Please design the palm-side cover of a robot hand, 200 a year, for dry rooms. Datum: middle of the wrist face, x toward the thumb, z to the fingers; the seam with the back shell is y = 0, palm toward −y.

- Seam outline: x −42 to 43 at z 16, −47 to 47 at z 48, −48 to 43 at z 80. Depth limit 30 mm.
- The back shell's wrist plate reaches under the cover. Its top is at z 3.7, and from x 1.7 it rises at 20° toward the thumb.
- Self-tapping M3 x 10 screws come from the back, 6 mm past the seam, at (34.2, 80), (43.6, 51), (−42.6, 69), (−36.6, 24.5). The first and last have 5.5 mm sockets, 1.3 deep.
- Finger pins: x 30.1, 7.3, −15.5 at z 106; −37.4 at z 92. In that order the fingers lean 3, 0, −3 and −6.5° toward the thumb; they are 16.5 wide and fold square to the palm. Their bases, 13.2 wide, reach 15.6 below the pins and stand 6.2 proud of the seam; a pulley housing on each, 10 wide, reaches 20.3 below and stands 8.2 proud. From a pulley 17 below each pin, a 1 mm pull cord rises to the bent finger at up to 34° from the seam plane.
- A 20 mm spool at x −22.6, z 84 to 88, touches the seam plane.
- The thumb swings 100° about an axis through (37.7, −14.5, 0), leaning 20° toward −x. Its root fills z 15 to 37 on that axis, and the thumb is 21 wide. Once swung 25° toward the palm, it also bends up to 55° toward the fingers, on a hinge 19 from the axis.
- A soft pad is bonded on. Grip load: 50 N.

The cover has to close the palm yet stay out of the way of five moving digits, so most of its shape is openings. I make it in sintered PA12: it is doubly curved, and 200 a year don't justify a mould.

The wall is 2.4 mm. The pad's recess is 0.8 mm deep and leaves 1.6 mm under it. Four 6.4 mm bosses with 2.4 mm pilots, 7 mm deep, take the screws. Spigots of 5 mm at two of them locate the seam with 0.25 mm a side.

The top edge rolls down toward the palm and has a scallop in front of each finger, where the bent link folds in. Slots with round roofs let the pull cords rise to the bent fingers. The thumb side is cut away as a pocket along the leaning axis, with an arch that widens outward. At the spool the edge is relieved to a 10.8 mm radius, 0.8 mm clear of the rim.

The part in FreeCAD (millimetres):

```python
"""Front shell."""

import math
import FreeCAD as App
import Part
from FreeCAD import Vector

PULLEY_D = 5.0
CORD = 1.0
ON_PULLEY = (PULLEY_D + CORD) / 2 + 0.05  # radius of a cord's middle on a pulley
M3_PILOT = 2.4
PLAY = 0.25
FAR = 150  # beyond any piece, for cuts that go right through
FINGERS = {"index": (30.1, 106, 3), "middle": (7.3, 106, 0), "ring": (-15.5, 106, -3), "little": (-37.4, 92, -6.5)}  # knuckle x, z, lean
BASE_FOOT = -15.6
BASE_HALF = 6.6
BASE_FRONT = 6.2
BASE_PULLEY = (-17, 3.6)
BASE_HOUSING = [(-20.3, 0.7), (-20.3, 8.2), (-17, 8.2), (-14.5, 6.2), (-14.5, 0.7)]
CORD_RISE, CORD_ROOM = 34, 2.4  # the steepest that a pull cord leaves its base pulley, and the way that is kept free for it
THUMB_TILT = 20  # the abduction axis leans toward the little finger; its frame is X along the pocket, Y, Z up the axis
SPOOL_FLANGE = 10
SPOOL_FACE = 8
GROOVE = 5.9
SPOOL_NOTCH = 0.8  # the front shell's seam stands this far off the ring finger's spool, which its cord draws that way
SPOOL_FOOT = 3.5
FINGER_SERVOS, FINGER_SERVO_Y, FINGER_SPOOL_Z = {"index": 20.6, "middle": -1, "ring": -22.6}, 10, 86.2
CRANK_TOP = 13
PALM = [  # z, little-finger side, thumb side, front, back
    (0, -35, 34.5, -23.6, 23.6), (8, -39.2, 39.8, -26, 24.9), (16, -42.4, 43.4, -27, 25.6), (24, -44.4, 45.6, -27.2, 25.9),
    (32, -45.6, 46.8, -27, 25.9), (40, -46.5, 47, -26.5, 25.7), (48, -47, 46.6, -25.6, 25.4), (56, -47.4, 45.8, -24.4, 24.9),
    (64, -47.6, 44.9, -22.8, 24.3), (72, -47.8, 43.8, -20.7, 23.6), (80, -47.9, 42.6, -18.2, 22.8), (88, -48, 41.4, -15.2, 21.9),
    (96, -48, 40.1, -11.9, 20.9), (104, -48, 38.8, -8.4, 19.8)]
FULL_FRONT, FULL_BACK = 2.5, 3.8  # how square the section is; 2 is an ellipse
FRONT_WALL = 2.4
WRIST_PLATE = 3.7
BROW_BLEND = 2.2
FRONT_TOP = [(-52, 82), (-42, 77.4, 10), (-32, 78, 10), (-20, 93, 9), (5, 94, 60), (33, 92.2, 10), (44, 94)]
FRONT_BROW = [(1, 1.6), (-6, 1.2), (-11, 0), (-16, -3.5), (-21, -9)]  # y, and how far the top edge rises there
PAD_OUTLINE = [(-17, 85.3, 9), (37.3, 84, 6), (41, 58, 5), (15.5, 48.8, 12), (10.5, 29.3, 10), (-34.8, 13.6, 11), (-40, 66.5, 10), (-25, 73.5, 12)]
PAD_RECESS = 0.8
POCKET = [(2.6, -30), (2.6, 14.8), (27.6, 14.8, 4.5), (25.7, 26.6), (49, 26.6), (52.6, 21.8), (70, 15.5), (70, -30)]
POCKET_ARCH = [(-26, 34), (-10.5, 53.5, 5), (-1.5, 39.5), (-1.5, 34)]
ARCH_BEVEL = [(-28, 34), (-12, 58, 6), (-1.5, 39.5), (-1.5, 34)]  # the arch widens to this at the outside
SHELL_SCREWS = [(34.2, 80), (43.6, 51), (-42.6, 69), (-36.6, 24.5)]
SPIGOT = 5

XY = App.Placement()
XZ = App.Placement(Vector(0, 0, 0), App.Rotation(Vector(1, 0, 0), 90))  # normal -y
YZ = App.Placement(Vector(0, 0, 0), App.Rotation(Vector(1, 1, 1), 120))  # normal +x


def finger_frame(name):
    """X up the finger, Y toward the palm side, Z toward the thumb."""
    x, z, lean = FINGERS[name]
    turn = App.Rotation(Vector(0, 1, 0), lean) * App.Rotation(Vector(1, 0, 1), 180)
    return App.Placement(Vector(x, 0, z), turn)


TILTED = App.Placement(Vector(0, 0, 0), App.Rotation(Vector(0, 1, 0), -THUMB_TILT))
SERVOS = {name: App.Placement(Vector(x, FINGER_SERVO_Y, FINGER_SPOOL_Z - GROOVE), App.Rotation(Vector(0, 0, 1), 90))
          for name, x in FINGER_SERVOS.items()}
PLAN = App.Placement(Vector(0, 0, 0), App.Rotation(Vector(1, 0, 0), -90))  # a digit seen from its pad


def offset(plane, distance):
    """The plane moved along its normal."""
    return plane * App.Placement(Vector(0, 0, distance), App.Rotation())


def outline(corners, plane=XY):
    """A wire through corners (x, y) or (x, y, radius)."""
    points, runs = [plane.multVec(Vector(c[0], c[1], 0)) for c in corners], []
    for k, (corner, here) in enumerate(zip(corners, points)):
        if len(corner) < 3:
            runs.append([here])
            continue
        back = (points[k - 1] - here).normalize()
        on = (points[(k + 1) % len(points)] - here).normalize()
        half = back.getAngle(on) / 2
        leg, sag = corner[2] / math.tan(half), corner[2] / math.sin(half) - corner[2]
        runs.append([here + back * leg, here + (back + on).normalize() * sag, here + on * leg])
    edges = []
    for run, following in zip(runs, runs[1:] + runs[:1]):
        if len(run) == 3:
            edges.append(Part.Arc(*run).toShape())
        edges.append(Part.LineSegment(run[-1], following[0]).toShape())
    return Part.Wire(edges)


def slab(corners, low, high, plane=XY):
    """Extrudes an outline from low to high along its plane's normal."""
    face = Part.Face(outline(corners, offset(plane, low)))
    return face.extrude(plane.Rotation.multVec(Vector(0, 0, high - low)))


def block(xs, ys, zs, frame=XY):
    return slab([(xs[i], ys[j]) for i, j in ((0, 0), (1, 0), (1, 1), (0, 1))], *zs, frame)


def barrel(at, d, low, high, plane=XY):
    return Part.makeCylinder(d / 2, high - low, plane.multVec(Vector(at[0], at[1], low)), plane.Rotation.multVec(Vector(0, 0, 1)))


def cord_rise(frame):
    """A pull cord's way from its base pulley to the bent finger, under a round roof."""
    way_out = frame * App.Placement(Vector(*BASE_PULLEY, 0), App.Rotation(Vector(0, 0, 1), CORD_RISE)) * YZ
    return slab(mirrored([(-2, CORD_ROOM / 2), (ON_PULLEY + 1, CORD_ROOM / 2, CORD_ROOM / 2 - 0.05)]), 0, 12, way_out)


def mirrored(half):
    """A symmetric outline from its half on the +y side."""
    return half + [(c[0], -c[1], *c[2:]) for c in reversed(half)]


def across(half):
    return -half, half


def facing_back(frame=XY):
    """The plane (x, z) of a frame; levels on it count toward the palm side."""
    return frame * XZ


def palm_section(z, left, right, front, back, wall):
    middle, half, points = (left + right) / 2, (right - left) / 2 - wall, []
    for k in range(36):
        c, s = math.cos(math.radians(10 * k - 95)), math.sin(math.radians(10 * k - 95))
        depth, full = (back - wall, FULL_BACK) if s > 0 else (-front - wall, FULL_FRONT)
        r = (abs(c) ** full + abs(s) ** full) ** (-1 / full)
        points.append(Vector(middle + half * r * c, depth * r * s, z))
    curve = Part.BSplineCurve()
    curve.interpolate(Points=points, PeriodicFlag=True, Parameters=[float(k) for k in range(37)])
    return Part.Wire([curve.toShape()])


def palm_skin(wall=0):
    """The palm's outer body, or what lies that far inside it."""
    return Part.makeLoft([palm_section(*row, wall) for row in PALM], True, False, False, 8)


def brow(rise):
    """What lies under the front shell's top edge, which rolls down toward the palm."""
    sections = []
    for y, up in FRONT_BROW:
        top = [(x, z + rise + up, *r) for x, z, *r in FRONT_TOP]
        sides = [(60, 96 + rise + up), (60, -5), (-60, -5), (-60, 82 + rise + up)]
        sections.append(outline(top + sides, offset(facing_back(), -y)))
    under = Part.makeLoft(sections, True, False, False, 8)
    under = under.fuse(block(across(59), (-40, FRONT_BROW[-1][0] + 0.5), (-4, 66)))
    return under.fuse(block((-30, 45), (-40, FRONT_BROW[-1][0] + 0.5), (60, 80)))


def make_front_shell():
    front_view = facing_back()
    recess = slab(PAD_OUTLINE, 2, 40, front_view).cut(palm_skin(PAD_RECESS))

    room = palm_skin(FRONT_WALL).common(brow(-FRONT_WALL - 0.4))
    for at in SHELL_SCREWS:
        room = room.cut(barrel(at, 6.4, -1, 40, front_view))
    room = room.cut(block((POCKET[0][0] - 1.8, POCKET[0][0] + 1), (-40, -9), (0, CRANK_TOP - 0.5), TILTED))  # end wall of the thumb's pocket

    shell = palm_skin().common(block(across(60), (-40, 0), (WRIST_PLATE + 0.15, FAR)))
    shell = shell.common(brow(0))
    outside = sorted([f for f in shell.Faces if isinstance(f.Surface, Part.BSplineSurface)], key=lambda f: f.Area)[-2:]
    shell = shell.makeFillet(BROW_BLEND, [e for f in outside for e in f.Edges if e.BoundBox.ZMin > 70])
    shell = shell.cut(room)
    shell = shell.cut(recess)
    shell = shell.cut(slab(POCKET, *across(40), facing_back(TILTED)))
    arches = [outline(arch, offset(YZ, x)) for arch, x in ((POCKET_ARCH, 34), (POCKET_ARCH, 42.6), (ARCH_BEVEL, 47.5))]
    shell = shell.cut(Part.makeLoft(arches, True, True).removeSplitter())
    for name in FINGERS:
        frame = finger_frame(name)
        housing = [(x + math.copysign(0.4, x - BASE_PULLEY[0]), y + 0.5 if y > BASE_PULLEY[1] else -2) for x, y in BASE_HOUSING]
        shell = shell.cut(slab(housing, *across(5.3), frame))
        shell = shell.cut(block((BASE_FOOT - 0.3, 10), (-2, BASE_FRONT + 0.2), across(BASE_HALF + 0.2), frame))
        shell = shell.cut(slab(mirrored([(-13.6, 4.5, 5), (-8, 8.4), (10, 8.4)]), 0, 30, frame * PLAN))  # scallop for the bent finger
        shell = shell.cut(cord_rise(frame))
    shell = shell.cut(barrel((0, 0), 2 * (SPOOL_FLANGE + SPOOL_NOTCH), SPOOL_FOOT, SPOOL_FACE + PLAY, SERVOS["ring"]))
    for k, at in enumerate(SHELL_SCREWS):
        if k in (0, 3):
            shell = shell.fuse(barrel(at, SPIGOT, -1, 1, front_view))  # spigots locate the shells
        shell = shell.cut(barrel(at, M3_PILOT, -2, 7, front_view))
    return shell


result = make_front_shell()
Part.show(result)
```
